We need the trunk of a fold-up bear robot, which a child assembles; everything else hangs on it. Datum: floor z = 0, front y = 0, middle x = 0, in mm.

- Loose controller, 65 wide, 26.6 deep, 38 high, lowered from above; switch knob on its +x side, 14 up and 21 from its back.
- Lift-off head: its 1.5 floor rests at z = 56, with notches 56.2 wide at the front, 30.2 at the back (y = 46, widening to 38.2 at y = 42) and 7.4 at x = ±35.3, y = 37.5.
- Servo holders: two tabs a side, 6.5 by 1.5, y = 7, z = 20.7 and 45.
- Dial brackets: hooked tabs 8 high, x = ±28.8, z = 45.
- Feet, 26 square, x = ±22: tabs at top and inner side.
- Lamp of 5 at z = 42; beeper wires at x = 24, z = 13.

The robot weighs 150 g. Dry rooms, 20,000 a year.

A child has to fold this and lock it without tools, so it is one piece of 1.5 mm E-flute board, cut on a steel-rule die. Front, floor and back form one strip; the sides fold from the front. Four shouldered tabs of the back pass slots in the rear folds and lock there.

The body is 72 wide, which leaves the controller 2 mm to each side wall, but only 0.4 mm to the back's tabs, which lie inside the walls. The floor flaps end in two upright fins, up to z = 28, that stop 0.2 mm before the controller. With the rear flaps they form its pocket, and the room in front stays free for the lamp and its wires.

Two tongues with 3.5 mm shoulders hold the head's floor. The rear one lies between slits that run down to z = 30, so it bends under a finger and lets the head go. Small keys on the sides stop the head from sliding back. A 14 by 16 window gives a fingertip access to the switch.

The part in FreeCAD (millimetres):

```python
"""Body."""

import math

import FreeCAD as App
import Part
from FreeCAD import Vector

T = 1.5  # E flute; its flutes and liners are drawn as one solid card
FOLD_R = T  # inside a fold; a crease is a little tighter
FOLD = FOLD_R + T  # outside a fold
PLAY = 0.1  # between two layers, and to each side of a tab
RELIEF = 0.5  # between two folds that meet at a corner
CREASE_OPEN = 22  # one rule cuts it and the fold opens it; it is a window over so many degrees of the fold
SHOULDER, TAB_HEAD, TAB_LAND, TAB_TIP = 2.5, 6, 1.5, 1  # of a locking tab
SLIT = 3  # width of the slits beside the rear tongue
LEAD_WIRE = 1
BODY_W, BODY_D = 72, 46
BODY_H = 56
BODY_SIDE_D = BODY_D - T - PLAY  # the sides and their rear flaps end inside the back
BODY_DUST, BODY_FLAP = 24, 14  # floor flaps and rear flaps
BODY_LOCKS_Z, BODY_LOCK_W, BODY_LOCK_OPEN = (20, 43), 10, 15  # the back's tabs, and the degrees of a rear fold before their slots begin
BODY_CUT, BODY_CUTS_Z = 6, (14.5, 34.5)
FIN_H, FIN_LEAD = 28, 4  # the fins before the controller, and the slope that leads it in
HOOK_W, CATCH_W, CATCH_ROOT_Z = 56, 30, 30  # the front and the rear tongue that hold the head
NECK_SHOULDER, NECK_H, NECK_HEAD = 3.5, T + 3 * PLAY, 10  # of those two
KEY_W, KEY_H, KEY_Y = 7, 3, 37.5  # a tab on each side that keeps the head from sliding back
LAMP_HOLE_D = 5.2
LAMP_Z = 42
SWITCH_WINDOW, SWITCH_WINDOW_Y, SWITCH_WINDOW_Z = (14, 16), 23.5, 17
LEAD_HOLE_D, LEAD_HOLE_X = 8, 24  # behind each foot
FOOT_W = 26
FOOT_H = 26
FOOT_X = 22
FOOT_SLOT_W, FOOT_SLOT_H, FOOT_SLOT_GAP = 12.5, 19.5, 0.2  # the legs of the L-shaped slot, from the foot's corner
SERVO_L = 22.2
SERVO_W = 11.8
SERVO_MID = (SERVO_W - SERVO_L) / 2
SERVO_LEAD_Z = 4
AXIS_Z = 38
SERVO_BACK_Y = 15.2
SLEEVE_GAP = 0.3
SLEEVE_H = SERVO_L + 2 * (SLEEVE_GAP + T)
SLEEVE_NOTCH = (9.7, SERVO_LEAD_Z + LEAD_WIRE)  # open toward the body, so that the sleeve slides on past the lead
SLEEVE_TAB_W = 6.5
SLEEVE_TAB_Z = SLEEVE_NOTCH[1] + SLEEVE_TAB_W / 2
BRACKET_X = 28
BRACKET_TAB_W = 8
BRACKET_TAB_Z = 45
CASE_H = 26.6
CASE_Y = BODY_SIDE_D - T - PLAY  # where the controller's back lies in the body
SIDES = (-1, 1)


def level(z):
    """The horizontal plane at z."""
    return App.Placement(Vector(0, 0, z), App.Rotation())


def across(y, z=0):
    """The plane at y, with x to the right and z up; its normal points to -y."""
    return App.Placement(Vector(0, y, z), App.Rotation(Vector(1, 0, 0), 90))


def along(x, y=0, z=0):
    """The plane at x, with y to the right and z up; its normal points to +x."""
    return App.Placement(Vector(x, y, z), App.Rotation(Vector(1, 1, 1), 120))


def mirrored(shape):
    """The shape's twin on the other side of the body."""
    return shape.mirror(Vector(0, 0, 0), Vector(1, 0, 0))


def polygon(plane, *points):
    """A flat face through the points."""
    points = [Vector(*point) for point in points]
    face = Part.Face(Part.makePolygon(points + points[:1]))
    face.Placement = plane
    return face


def folded(plane, *corners):
    """The section of a folded strip; its outer face runs anticlockwise through the corners."""
    corners = [Vector(*corner) for corner in corners]
    left = [Vector(0, 0, 1).cross((b - a).normalize()) for a, b in zip(corners, corners[1:])]
    centres = [p + (m + n) * (FOLD / (1 + m.dot(n))) for p, m, n in zip(corners[1:], left, left[1:])]
    lines = []
    for radius in (FOLD, FOLD_R):
        line = []
        start = corners[0] + left[0] * (FOLD - radius)
        for centre, m, n in zip(centres, left, left[1:]):
            bend = centre - m * radius
            line.append(Part.LineSegment(start, bend).toShape())
            start = centre - n * radius
            line.append(Part.Arc(bend, centre - (m + n).normalize() * radius, start).toShape())
        line.append(Part.LineSegment(start, corners[-1] + left[-1] * (FOLD - radius)).toShape())
        lines.append(line)
    outer, inner = lines
    first, last = [Part.LineSegment(corners[k], corners[k] + left[k] * T).toShape() for k in (0, -1)]
    face = Part.Face(Part.Wire(outer + [last] + inner[::-1] + [first]))
    face.Placement = plane
    return face


def walls(width, depth, flap, z):
    """The plan of a box's front, its two sides and their rear flaps."""
    x = width / 2
    return folded(level(z), (flap - x, depth), (-x, depth), (-x, 0), (x, 0), (x, depth), (x - flap, depth))


def crease_cut(plane, centre, toward):
    """The wedge that a cut takes out of a fold about that centre."""
    angles = [math.radians(toward + s * CREASE_OPEN / 2) for s in SIDES]
    return polygon(plane, centre, *((centre[0] + 2 * FOLD * math.cos(a), centre[1] + 2 * FOLD * math.sin(a)) for a in angles))


def tab(plane, width, sides=(), shoulder=SHOULDER, neck=T + PLAY, head=TAB_HEAD):
    """A tab from y = 0: a neck that lies in a slot, and a head with a square shoulder on each of the given sides."""
    x, tip = width / 2, neck + head
    locking = [(x, 0), (x, neck), (x + shoulder, neck), (x + shoulder, neck + TAB_LAND), (x - TAB_TIP, tip)]
    plain = [(x, 0), (x, tip - TAB_TIP), (x - TAB_TIP, tip)]
    left, right = [[(s * u, v) for u, v in (locking if s in sides else plain)] for s in SIDES]
    return polygon(plane, *right, *reversed(left))


def tucks(x, y, z, width, neck):
    """A pair of locking tabs that fold forward from a panel whose outer face lies at y; their own outer faces lie at +-x.
    They grow from its outer edges."""
    corners = [(x, y - FOLD - PLAY), (x, y), (x - FOLD - PLAY, y)]
    fold = folded(level(z - width / 2), *corners).extrude(Vector(0, 0, width))
    forward = App.Rotation(Vector(0, 0, 1), Vector(0, -1, 0), Vector(1, 0, 0), "XYZ")
    plane = App.Placement(Vector(x - T, y - FOLD, z), forward)
    tuck = fold.fuse(tab(plane, width, SIDES, neck=neck).extrude(Vector(T, 0, 0))).removeSplitter()
    return [tuck, mirrored(tuck)]


flat_x, flap_z = BODY_W / 2 - FOLD, T + PLAY
wall_z, lock_x, fin_x = flap_z + FOLD, BODY_W / 2 - T - PLAY, flat_x - BODY_DUST - FOLD
fin_y = CASE_Y - CASE_H - 2 * PLAY

# Front, floor and back are one strip.
body = folded(along(-flat_x), (0, BODY_H), (0, 0), (BODY_D, 0), (BODY_D, BODY_H)).extrude(Vector(2 * flat_x, 0, 0))
body = body.cut([Part.makeBox(2 * FOLD, 2 * T, BODY_H, Vector(s * lock_x - FOLD, BODY_D - T, FOLD)) for s in SIDES])
body = body.fuse(walls(BODY_W, BODY_SIDE_D, BODY_FLAP, wall_z).extrude(Vector(0, 0, BODY_H - wall_z))).removeSplitter()

# The controller stands in a pocket: on the floor flaps, between their fins, the rear flaps and the back's tabs
front_y = FOLD + RELIEF
flap = folded(across(front_y), (fin_x + FOLD, flap_z), (BODY_W / 2, flap_z), (BODY_W / 2, wall_z + T))
flap = flap.extrude(Vector(0, BODY_SIDE_D - 2 * front_y, 0))
fin_fold = folded(across(front_y), (fin_x, wall_z + T), (fin_x, flap_z), (fin_x + FOLD + T, flap_z))
fin_fold = fin_fold.extrude(Vector(0, fin_y - front_y, 0))
fin = polygon(
    along(fin_x),
    (front_y, wall_z + T),
    (fin_y, wall_z + T),
    (fin_y, FIN_H - FIN_LEAD),
    (fin_y - FIN_LEAD, FIN_H),
    (front_y, FIN_H),
).extrude(Vector(T, 0, 0))
flap = flap.fuse([fin_fold, fin]).removeSplitter()
body = body.fuse([flap, mirrored(flap)]).removeSplitter()

# Four tabs of the back pass slots in the rear folds; their shoulders bend back on the way in and lock behind
centre = Vector(flat_x, BODY_SIDE_D - FOLD, 0)
lock_open = math.radians(BODY_LOCK_OPEN)
start = centre + Vector(math.cos(lock_open), math.sin(lock_open), 0) * (FOLD + 2 * PLAY)
lock_h = BODY_LOCK_W + 4 * PLAY
for z in BODY_LOCKS_Z:
    slot = polygon(
        level(z - lock_h / 2),
        centre,
        start,
        (start.x, BODY_SIDE_D),
        (lock_x - FOLD, BODY_SIDE_D),
        (lock_x - FOLD, centre.y),
    ).extrude(Vector(0, 0, lock_h))
    body = body.cut([slot, mirrored(slot)])
    body = body.fuse(tucks(lock_x, BODY_D, z, BODY_LOCK_W, T + PLAY - 4 * PLAY)).removeSplitter()

# The head's floor lies under the shoulders of two tongues. A finger presses the rear one in, to take the head off
tongues = [
    tab(across(y, BODY_H), width, SIDES, NECK_SHOULDER, NECK_H, NECK_HEAD).extrude(Vector(0, -T, 0))
    for y, width in ((T, HOOK_W), (BODY_D, CATCH_W))
]
body = body.fuse(tongues).removeSplitter()
slit_z = CATCH_ROOT_Z + SLIT / 2
for s in SIDES:
    x = s * (CATCH_W + SLIT) / 2
    slit = Part.makeBox(SLIT, T, BODY_H - slit_z, Vector(x - SLIT / 2, BODY_D - T, slit_z))
    slit = slit.fuse(Part.makeCylinder(SLIT / 2, T, Vector(x, BODY_D - T, slit_z), Vector(0, 1, 0)))
    body = body.cut(slit)
for s in SIDES:
    key = tab(along(s * (BODY_W - T) / 2 - T / 2, KEY_Y, BODY_H), KEY_W, neck=0, head=KEY_H)
    body = body.fuse(key.extrude(Vector(T, 0, 0))).removeSplitter()
    for z in BODY_CUTS_Z:
        wedge = crease_cut(level(z - BODY_CUT / 2), (s * flat_x, FOLD), s * 45 - 90)
        body = body.cut(wedge.extrude(Vector(0, 0, BODY_CUT)))

# Lamp hole, and for each foot an L-shaped slot and a lead hole
slot_x, slot_z, slot_w = FOOT_X - FOOT_W / 2 - FOOT_SLOT_GAP, FOOT_H + FOOT_SLOT_GAP, T + FOOT_SLOT_GAP + PLAY
slot_l, slot_h = FOOT_SLOT_GAP + FOOT_SLOT_W + PLAY, FOOT_SLOT_GAP + FOOT_SLOT_H + PLAY
foot_slot = Part.makeBox(slot_l, T, slot_w, Vector(slot_x, 0, slot_z - slot_w))
foot_slot = foot_slot.fuse(Part.makeBox(slot_w, T, slot_h, Vector(slot_x, 0, slot_z - slot_h))).removeSplitter()
lead_hole = Part.makeCylinder(LEAD_HOLE_D / 2, T, Vector(LEAD_HOLE_X, 0, FOOT_H / 2), Vector(0, 1, 0))
# A slot for each dial's bracket
bracket_w, bracket_h = T + 2 * PLAY, BRACKET_TAB_W + SHOULDER + 2 * PLAY
bracket_slot = Part.makeBox(
    bracket_w,
    T,
    bracket_h,
    Vector(BRACKET_X + T / 2 - bracket_w / 2, 0, BRACKET_TAB_Z + SHOULDER / 2 - bracket_h / 2),
)
for hole in (foot_slot, lead_hole, bracket_slot):
    body = body.cut([hole, mirrored(hole)])
body = body.cut(Part.makeCylinder(LAMP_HOLE_D / 2, T, Vector(0, 0, LAMP_Z), Vector(0, 1, 0)))

# Slots for the servo sleeves
sleeve_w, sleeve_h = SLEEVE_TAB_W + 2 * PLAY, T + 2 * PLAY
for s in SIDES:
    for k in SIDES:
        y = SERVO_BACK_Y - SLEEVE_TAB_Z
        z = AXIS_Z + SERVO_MID + k * (SLEEVE_H - T) / 2
        corner = Vector(s * (BODY_W - T) / 2 - T / 2, y - sleeve_w / 2, z - sleeve_h / 2)
        body = body.cut(Part.makeBox(T, sleeve_w, sleeve_h, corner))

# Window for the power switch
window_w, window_h = SWITCH_WINDOW
window = Part.makeBox(
    T,
    window_w,
    window_h,
    Vector(BODY_W / 2 - T, SWITCH_WINDOW_Y - window_w / 2, SWITCH_WINDOW_Z - window_h / 2),
)
window = window.makeFillet(FOLD, [e for e in window.Edges if e.BoundBox.XLength > T / 2 and e.Length < 2 * T])
body = body.cut(window)

result = body.removeSplitter()
Part.show(result)
```
